- Spaces the two side plates of a track frame. Half of the pins also carry a swinging wheel arm.
- Datum: midway between the plates, whose inner faces are 46 mm apart. Each is 3.42 mm thick, with a 15.2 mm hole.
- Behind the inner plate stands a steel post with a recess 16 mm wide and 4.5 mm deep. The pin must find it during assembly.
- An M10 screw runs through everything into the post. Its washer must clamp the outer plate.
- The arm turns on two bronze bushes, 20 mm bore and 18 mm long, through about 15 degrees.
- Load on a pin: 1.8 kN, square to it.
- Water, grit and soot; the bushes' seals may leak in time.
- 720 a year.

Bronze bushes in grit need a hard, smooth pin, and water rules out plain steel. Type 420 stainless gives both: it can be hardened and it resists rust. The pin is turned from bar, then induction hardened and ground only where the bushes run, at 19.95 mm. The spigots stay tough.

Shoulders 46 mm apart set the plates' distance. A 15 mm spigot stands in each plate. The outer one ends 0.4 mm short of the plate's face, so the washer clamps plate and not pin. The inner one runs 4 mm beyond its plate and finds the post's recess, which makes the frame easy to hang while the screws go in.

A 10.5 mm bore lets the M10 through. With 1.8 kN in the middle, the hollow pin bends at 1,800 x 46 / 4 / 720 = 29 MPa. One pattern serves arms and plain spacers alike.

The part in CadQuery (millimetres):

```python
"""Pivot pin. Its long spigot finds a standoff. Three a side carry arms, and three are plain spacers."""

import cadquery as cq

T_FRAME = 3.42
GAP = 46
FRAME_HALF = GAP / 2 + T_FRAME
PIN_D = 20
PIN_PLAY = 0.05
PIN_SPIGOT, PIN_END = 15, FRAME_HALF - 0.4  # spigots in both plates
PIN_PILOT = 4

inner = FRAME_HALF + PIN_PILOT

r, spigot, half = (PIN_D - PIN_PLAY) / 2, PIN_SPIGOT / 2, GAP / 2

spigots = (
    cq.Workplane("XY", origin=(0, 0, -inner))
    .circle(spigot)
    .extrude(inner + PIN_END)
    .edges("%CIRCLE")
    .chamfer(0.5)
)

result = (
    cq.Workplane("XY", origin=(0, 0, -half))
    .circle(r)
    .extrude(GAP)
    .edges("%CIRCLE")
    .chamfer(0.3)
    .union(spigots)
    .faces(">Z")
    .workplane()
    .hole(10.5)
)
```
